A small indoor robot needs a rim round its folded base, to stiffen the base and to leave no sharp corner for feet and low furniture.

Datum: the base's top z = 0, x left, y rearward from the drive axle; mm.

- The base's flanges have outer faces at x = ±118, y = −115 and y = 251. They hang 20 deep, and 25 at the tail.
- Flat flange lengths: nose 138, sides y −63 to 243, tail 220.
- Between them, the base's nose corners have a 44 radius about (±70, −67).
- 3.2 rivets, 10 below the top: nose x −31, 31, 63; sides y 20, 75; tail x ±102.
- Turning tyres have their inner faces at x = ±123.
- Loads: light bumps at walking pace, indoors.
- Quantity: one a year.

The tyres leave 5 mm outside the side flanges. A 2 mm strip of aluminium 5052-H32 uses two of them and keeps 3 mm of air. Cut by laser as one strip 25 mm deep, it covers the deepest flange.

The nose corners are rolled to a 50 mm outside radius, which clears the base's corners and gives feet nothing sharp to meet. At the tail the ends turn inward by 26 mm and stop. The 188 mm opening lets the band spring over the flanges, and the base's own tail flange closes the gap to the eye.

Each return holds one rivet, 8 mm from its end. The 3.3 mm holes are drilled last, since bending and rolling would shift them from those in the flanges.

The part in FreeCAD (millimetres):

```python
"""Band. The platform's bright edge: one strip, rolled round the nose."""

import FreeCAD as App
import Part
from FreeCAD import Vector

FRAME_T = 2
FRAME_L, FRAME_W, FRAME_H = 370, 240, 25
NOSE, NOSE_R = -117, 50
TAIL = NOSE + FRAME_L
BAND_RETURN = 26  # the band's ends turn round the tail
RIVET_DROP, RIVET_HOLE = 10, 3.3  # the rivets stand clear of the flanges' bends
NOSE_RIVET_X = (-31, 31, 63)
SIDE_RIVET_Y, TAIL_RIVET_X = (20, 75), 102
SIDES = (1, -1)  # left, right


def rivet_places():
    """On the band's outside, each with the direction out of it; heights count from the platform's top."""
    spots = [((x, NOSE), (0, -1)) for x in NOSE_RIVET_X] + [((s * TAIL_RIVET_X, TAIL), (0, 1)) for s in SIDES]
    spots += [((s * FRAME_W / 2, y), (s, 0)) for s in SIDES for y in SIDE_RIVET_Y]
    return [(Vector(*at, -RIVET_DROP), Vector(*out, 0)) for at, out in spots]


def plan_block(inset):
    """The platform's plan, drawn in by inset and as deep as the band."""
    width, length = FRAME_W - 2 * inset, FRAME_L - 2 * inset
    block = Part.makeBox(width, length, FRAME_H, Vector(-width / 2, NOSE + inset, -FRAME_H))
    for y, radius in ((NOSE + inset, NOSE_R - inset), (TAIL - inset, 2 * FRAME_T - inset)):
        corners = [e for e in block.Edges if e.BoundBox.ZLength > 1 and abs(e.CenterOfMass.y - y) < 0.01]
        block = block.makeFillet(radius, corners)
    return block


band = plan_block(0).cut(plan_block(FRAME_T))
gap = FRAME_W - 2 * BAND_RETURN
band = band.cut(Part.makeBox(gap, 4 * FRAME_T, FRAME_H, Vector(-gap / 2, TAIL - 2 * FRAME_T, -FRAME_H)))
for at, out in rivet_places():
    band = band.cut(Part.makeCylinder(RIVET_HOLE / 2, 2 * FRAME_T, at, -out))

result = band
Part.show(result)
```
